- A spacer that ties the upright side plate of a mudguard to an engine post.
- Datum: the post's outer face, which is 40 mm wide, in square tube with a 4 mm wall. The part is fixed there for good.
- The side plate's near face is 75 mm out and parallel to it. The plate is 3 mm thick, with an 11 mm hole opposite the post's middle.
- The plate must come off with a spanner from outside, using an M10 x 20 bolt.
- Load: up to 400 N along the part, pull or push, from someone leaning on the mudguard; also vibration.
- Outdoors.
- 4 a year.

The gap sets the length at 75 mm. I use 20 mm round bar in S235: it welds to the post all round, stays within the 40 mm face, and leaves 5 mm of wall round an M10 thread.

The outer end is tapped 20 mm deep. An M10 x 20 bolt through the 3 mm plate enters 17 mm, so it clamps before it reaches the end of the thread. The drill goes deeper, to give the tap room.

A load of 400 N is under 2 MPa on the tapped section, so size follows from thread and weld and not from strength. Bright bar needs no turning on its outside; it is sawn, its edges are broken and one end is tapped.

CAD program (FreeCAD, mm):

```python
"""Mudguard stud."""

import math
import FreeCAD as App
import Part
from FreeCAD import Vector


def tan(angle):
    return math.tan(math.radians(angle))


PITCH = {4: 0.7, 5: 0.8, 6: 1, 8: 1.25, 10: 1.5, 12: 1.75, 16: 2, 20: 2.5, 24: 3}
ENGINE_X = 170
UPRIGHT = (40, 40, 4, 5)
UPRIGHT_X = 205
MUDGUARD_X = 470
MUDGUARD_STUD_D = 20
MUDGUARD_STUD_TAP = (10, 20)


def tap_end(piece, d, depth, z, way, spare=4):
    """A tapped hole in the end at z, which faces along way; the drill goes some spare pitches deeper."""
    core, deep = d - PITCH[d], depth + spare * PITCH[d]
    end, inward = Vector(0, 0, z), Vector(0, 0, -way)
    thread = Part.makeCylinder(d / 2, depth, end, inward)
    drill = Part.makeCylinder(core / 2, deep, end, inward)
    tip = Part.makeCone(core / 2, 0, core / 2 / tan(59), end + inward * deep, inward)
    return piece.cut(thread).cut(drill).cut(tip).removeSplitter()


MUDGUARD_STUD_X = ENGINE_X + UPRIGHT_X + UPRIGHT[0] / 2
MUDGUARD_STUD_L = MUDGUARD_X - MUDGUARD_STUD_X


def make_mudguard_stud(edge=0.5):
    stud = Part.makeCylinder(MUDGUARD_STUD_D / 2, MUDGUARD_STUD_L)
    stud = stud.makeChamfer(edge, [e for e in stud.Edges if isinstance(e.Curve, Part.Circle)])
    return tap_end(stud, *MUDGUARD_STUD_TAP, MUDGUARD_STUD_L, 1)


result = make_mudguard_stud()
Part.show(result)
```
